Inside a robot's wrist, a small motor with its gearbox hangs on one side and needs a housing against spatter.

Datum is the wrist centre: x toward the tool, y along the bend axis. The motor and gearbox are 40 mm square and lie along x, centred at y=44.5, z=0, from x=−47 to x=43. The wrist closes two sides, with flat faces at y=66 and x=45. M3 screws come through the y=66 face at x=36, z=±27.

With your part fitted, a 3 mm hex key must still reach two screw heads from behind, along x, at (y=28.2, z=16.3) and (y=60.8, z=−16.3). We also want a closable sight hole from +z at x=28, y=44.5. A way 41 mm across, for the torch cable, runs along the x axis, and the cable may touch the outside.

3,000 a year. Every gram here is carried by all the joints behind it.

The motor's inner side is at y=24.5 and the edge of the cable's way at y=20.5, so wall and clearance share 4 mm. The roof's outside is at y=20.5 with a 3 mm wall, which leaves 1 mm over the motor. Its edges are rounded to 3.5 mm where the cable may lie.

A box that is open on two adjoining sides, with bosses, suits a gravity die in A356: light, and with 1.5° of draft it needs no core. Both joint faces are milled, so they meet the wrist squarely.

The end wall is 4.5 mm thick, to hold two M4 threads in line with the screw heads. A 3 mm key measures about 3.4 mm over its corners, so the usual 3.3 mm core would stop it by 0.1 mm. The core is therefore drilled 3.5 mm: the key passes, and the threads keep two thirds of their depth, enough for screws that only close a hole. Short screws close the holes afterwards.

Two bosses, half sunk in the side walls, take the M3 screws. The wall swells out to z=30.5 round the sight hole and is spot-faced to z=28.5, where an M10x1 plug finds enough thread.

CAD program (build123d, mm):

```python
"""Motor cover."""

import math
from typing import NamedTuple
from build123d import *

CENTRE = (0, 0)
DRAFT = 1.5
DRILL_POINT = 140
PITCH = {3: 0.5, 4: 0.7, 5: 0.8, 6: 1, 8: 1.25, 10: 1.5, 16: 2}
CLEARANCE = {3: 3.4, 4: 4.5, 5: 5.5, 6: 6.6, 8: 9, 10: 11, 16: 18}
COUNTERBORE = {3: 6.5, 4: 8, 5: 10, 6: 11, 8: 14.5, 10: 17.5, 16: 33}
WASHER = {6: (11, 1.6), 10: (18, 2)}  # outside and thickness of the hardened captive washers, ISO 10644 small series
PLUG_THREAD, PLUG_PITCH, PLUG_LENGTH, PLUG_COLLAR = 10, 1, 8, 14  # DIN 908 M10x1
SIDES = {"+Z": Plane.XY, "-Z": Plane((0, 0, 0), (1, 0, 0), (0, 0, -1)),
         "-Y": Plane.XZ, "+Y": Plane((0, 0, 0), (1, 0, 0), (0, 1, 0)),
         "+X": Plane.YZ, "-X": Plane((0, 0, 0), (0, 1, 0), (-1, 0, 0))}


def way(side):
    return 1 if side[0] == "+" else -1


def spot(side, point, level):
    """A point in space from its level along the side's axis and its other two coordinates, in the order x, y, z."""
    a, b = point
    return Vector({"X": (level, a, b), "Y": (a, level, b), "Z": (a, b, level)}[side[-1]])


def on(side, point, level, turn=0):
    """The place of a part whose own z looks toward that side."""
    return Pos(spot(side, point, level)) * SIDES[side].location * Rot(0, 0, turn)


def polar(radius, angle, centre=CENTRE):
    return (centre[0] + radius * math.cos(math.radians(angle)), centre[1] + radius * math.sin(math.radians(angle)))


def ring(diameter, angles, centre=CENTRE, turn=0):
    """Points on a bolt circle: a count of evenly spaced ones, or a list of angles."""
    if isinstance(angles, int):
        angles = [360 * k / angles for k in range(angles)]
    return [polar(diameter / 2, angle + turn, centre) for angle in angles]


def frame(a0, a1, b0, b1, radius):
    """The corners of a rounded rectangle."""
    return [(a0, b0, radius), (a1, b0, radius), (a1, b1, radius), (a0, b1, radius)]


def bends(corners, inset=0):
    """Start, middle, end and signed radius of each corner (a, b, radius) of an outline that runs anticlockwise."""
    points, found = [Vector(a, b) for a, b, _ in corners], []
    for k, (_, _, radius) in enumerate(corners):
        into = (points[k] - points[k - 1]).normalized()
        out = (points[(k + 1) % len(points)] - points[k]).normalized()
        turn = math.atan2(into.cross(out).Z, into.dot(out))
        hand = math.copysign(1, turn)
        inward = Vector(-into.Y - out.Y, into.X + out.X).normalized()
        corner = points[k] + inward * (inset / math.cos(turn / 2))
        radius = max(radius - hand * inset, min(radius, 2))
        leg, sag = radius * math.tan(abs(turn) / 2), radius * (1 / math.cos(turn / 2) - 1)
        found.append((*((p.X, p.Y) for p in (corner - into * leg, corner + inward * (hand * sag), corner + out * leg)),
                      hand * radius))
    return found


def outline(side, corners, level, inset=0):
    """The face inside an outline of straights and arcs."""
    arcs = [[spot(side, p, level) for p in bend[:3]] for bend in bends(corners, inset)]
    edges = []
    for before, arc in zip(arcs[-1:] + arcs, arcs):
        edges.append(Edge.make_line(before[2], arc[0]))
        if (arc[2] - arc[0]).length > 1e-6:
            edges.append(Edge.make_three_point_arc(*arc))
    return Face(Wire(edges))


def slab(side, corners, start, end, edge=0, inset=0, draft=DRAFT):
    """An outline raised with draft from one level to another, its far edge rounded."""
    rise = spot(side, CENTRE, end - start)
    with BuildPart() as part:
        face = outline(side, corners, start, inset)
        extrude(face if face.normal_at().dot(rise) > 0 else -face, amount=rise.length, taper=draft)
        if edge:
            fillet(part.faces().sort_by(Axis((0, 0, 0), rise))[-1].edges(), edge)
    return part.part


def turned(side, profile, centre=CENTRE):
    """A profile of (radius, level) or (radius, level, fillet) revolved about the side's axis."""
    axis = spot(side, CENTRE, 1)
    across = spot(side, (1, 0), 0)
    plane = Plane(spot(side, centre, 0), across, across.cross(axis))
    with BuildPart() as part:
        revolve(plane * outline("Z", [(*p, 0)[:3] for p in profile], 0), Axis(plane.origin, axis))
    return part.part


def boss(side, point, diameter, start, end, edge=1):
    """A round boss with draft; the diameter is that of its end."""
    root = diameter / 2 + abs(end - start) * math.tan(math.radians(2 * DRAFT))
    return turned(side, [(0, start), (root, start), (diameter / 2, end, edge), (0, end)], point)


class Pocket(NamedTuple):
    """All that stands above floor inside an outline is milled away."""
    name: str
    side: str
    corners: list
    top: float
    floor: float

    def solids(self):
        return [slab(self.side, self.corners, self.floor, self.top, draft=0)]


class Holes(NamedTuple):
    """Holes whose full diameter runs from top to floor. kind: drill, flat (counterbore, spot face), cone, ream, jig ream or tap."""
    name: str
    side: str
    points: list
    d: float
    top: float
    floor: float
    kind: str = "drill"
    fine: float = 0  # the pitch, if not the coarse one
    core: float = 0  # the tapping drill's diameter, if not the usual one

    @property
    def pitch(self):
        return self.fine or PITCH[self.d]

    @property
    def pilot(self):
        """The drill's diameter, and how far past the floor its full diameter goes."""
        if self.kind == "tap":
            return self.core or round(self.d - self.pitch, 2), 3 * self.pitch
        return (self.d - 0.3, int(self.kind == "ream")) if "ream" in self.kind else (self.d, 0)

    @property
    def point(self):
        return 0 if self.kind == "flat" else self.pilot[0] / 2 / math.tan(math.radians(DRILL_POINT / 2))

    def solids(self):
        (drill, past), down = self.pilot, -way(self.side)
        profile = [(0, self.top), (self.d / 2, self.top), (self.d / 2, self.floor)]
        if past:
            profile += [(drill / 2, self.floor), (drill / 2, self.floor + down * past)]
        profile.append((0, self.floor + down * (past + self.point)))
        hole = turned(self.side, [*profile[:2], (0, self.floor)] if self.kind == "cone" else profile)
        return [Pos(spot(self.side, p, 0)) * hole for p in self.points]


class Screws(NamedTuple):
    """Socket screws whose heads look toward side and bear at seat; their thread starts at face."""
    name: str
    size: int
    length: int
    side: str
    points: list
    seat: float
    face: float
    kind: str = "Screw"  # or Washer screw, or Countersunk screw

    @property
    def piece(self):
        return f"{self.kind} M{self.size}x{self.length}"

    @property
    def washer(self):
        return WASHER[self.size] if self.kind == "Washer screw" else (0, 0)

    @property
    def tip(self):
        return self.seat - way(self.side) * (self.length - self.washer[1])

    def tapped(self, floor=None):
        floor = self.tip - way(self.side) * 2.5 * PITCH[self.size] if floor is None else floor
        return Holes(f"{self.name} threads", self.side, self.points, self.size, self.face, floor, "tap")

    def cleared(self, top=None):
        top = self.seat if top is None else top
        return Holes(f"{self.name} screw holes", self.side, self.points, CLEARANCE[self.size], top,
                     self.face - way(self.side) * 0.5)

    def cleared_from_behind(self):
        side = "+-"[way(self.side) > 0] + self.side[1]
        return Holes(f"{self.name} screw holes", side, self.points, CLEARANCE[self.size], self.face,
                     self.seat + way(self.side) * 0.5)

    def sunk(self, top):
        d = max(COUNTERBORE[self.size], self.washer[0] + 1)
        return Holes(f"{self.name} counterbores", self.side, self.points, d, top, self.seat, "flat")

    def faced(self, d):
        return Holes(f"{self.name} pads", self.side, self.points, d, self.face + 4 * way(self.side), self.face, "flat")

    def places(self):
        return [on(self.side, p, self.seat) for p in self.points]


class Port(NamedTuple):
    """A port for a screw plug, spot-faced from top to seat and drilled on to floor."""
    side: str
    at: tuple
    top: float
    seat: float
    floor: float
    drill: float = PLUG_THREAD - PLUG_PITCH

    def cuts(self):
        thread = self.floor if abs(self.seat - self.floor) < 20 else self.seat - way(self.side) * (PLUG_LENGTH + 3 * PLUG_PITCH)
        return [Holes("grease port face", self.side, [self.at], PLUG_COLLAR + 2, self.top, self.seat, "flat"),
                Holes("grease way", self.side, [self.at], self.drill, self.seat, self.floor),
                Holes("grease port", self.side, [self.at], PLUG_THREAD, self.seat, thread, "tap", PLUG_PITCH)]

    def place(self):
        return on(self.side, self.at, self.seat)


def machine(cuts):
    """Takes the features out of the part that is being built, one after the other."""
    for cut in cuts:
        add(cut.solids(), mode=Mode.SUBTRACT, clean=False)


class Motor(NamedTuple):
    """AC servo motor with brake and absolute encoder: the flange face lies on z = 0, the shaft points to +z."""
    square: float
    flange: float
    circle: float
    screw: int
    spigot: float
    spigot_length: float
    shaft: float
    shaft_length: float
    ends: tuple  # where stator, brake and encoder end behind the flange face
    bodies: tuple  # their widths


TWIST_MOTOR = Motor(40, 5, 46, 4, 30, 2.5, 8, 8, (34, 55, 70), (40, 40, 38))
COVER_STOCK = 1.5
CHEEK_IN = 66
TWIST_MODULE = 1
TWIST_PINION_TEETH = 21
TWIST_GEAR_TEETH = 68
TWIST_MOTOR_AT = (TWIST_MODULE * (TWIST_PINION_TEETH + TWIST_GEAR_TEETH) / 2, 0)
TWIST_SEAT = 45
HOOD_BACK, HOOD_TOP, HOOD_HALF, HOOD_WALL = -53.5, 20.5, 25.5, 3
HOOD_SCREWS = Screws("motor cover", 3, 10, "+Y", [(36, -27), (36, 27)], CHEEK_IN + 4, CHEEK_IN)
HOOD_END_WALL, HOOD_END_SEAT, DRIVE_CORNERS = 4.5, HOOD_BACK + 1.5, (135, 315)
HOOD_END_SCREWS = Screws("cover end", 4, 8, "-X", ring(TWIST_MOTOR.circle, DRIVE_CORNERS, TWIST_MOTOR_AT), HOOD_END_SEAT,
                         HOOD_END_SEAT)  # they close the holes through which a key reaches the drive's screws
HOOD_PORT = Port("+Z", (28, TWIST_MOTOR_AT[0]), 31, 28.5, 20)  # closes a sight hole over the gearbox
HOOD_CUTS = [Pocket("joint face", "+Y", frame(-125, 85, -50, 50, 35), CHEEK_IN + COVER_STOCK + 1, CHEEK_IN), HOOD_SCREWS.tapped(),
             Pocket("open end", "+X", frame(-5, 92, -55, 55, 11), TWIST_SEAT + COVER_STOCK + 1, TWIST_SEAT),
             HOOD_END_SCREWS.sunk(HOOD_BACK - 1),
             HOOD_END_SCREWS.tapped(HOOD_BACK + 8)._replace(core=3.5),  # wide enough for a 3 mm hex key
             *HOOD_PORT.cuts()]


def hood_profile(end, radius, back=HOOD_BACK):
    return [(back, -HOOD_HALF, 6), (end, -HOOD_HALF, radius), (end, HOOD_HALF, radius), (back, HOOD_HALF, 6)]


def hood_skin():
    (x, y), parting = HOOD_PORT.at, CHEEK_IN + COVER_STOCK
    with BuildPart() as skin:
        add(slab("Y", hood_profile(TWIST_SEAT + COVER_STOCK + 1, 0), parting, HOOD_TOP, 3.5))
        add(slab("Y", [(x - 36, 21, 0), (x + 14, 21, 0), (x + 10, HOOD_PORT.seat + 2, 4), (x - 12, HOOD_PORT.seat + 2, 20)],
                 parting, y - 11))  # swelling round the plug
        add([boss("Y", p, 6, parting, CHEEK_IN - 14, 2) for p in HOOD_SCREWS.points])
    return skin.part


def hood_rooms():
    outline = hood_profile(TWIST_SEAT + 12, 6, HOOD_BACK + HOOD_END_WALL - HOOD_WALL)
    return [slab("Y", outline, CHEEK_IN + COVER_STOCK, HOOD_TOP + HOOD_WALL, 1, inset=HOOD_WALL)]


def thread(size, side, point, start, end, male=False, pitch=0):
    return {"male": male, "d": size, "pitch": pitch or PITCH[size], "from": list(spot(side, point, start)),
            "to": list(spot(side, point, end))}


with BuildPart() as cover:
    add(hood_skin())
    add(hood_rooms(), mode=Mode.SUBTRACT)
    machine(HOOD_CUTS)

result = cover.part
```
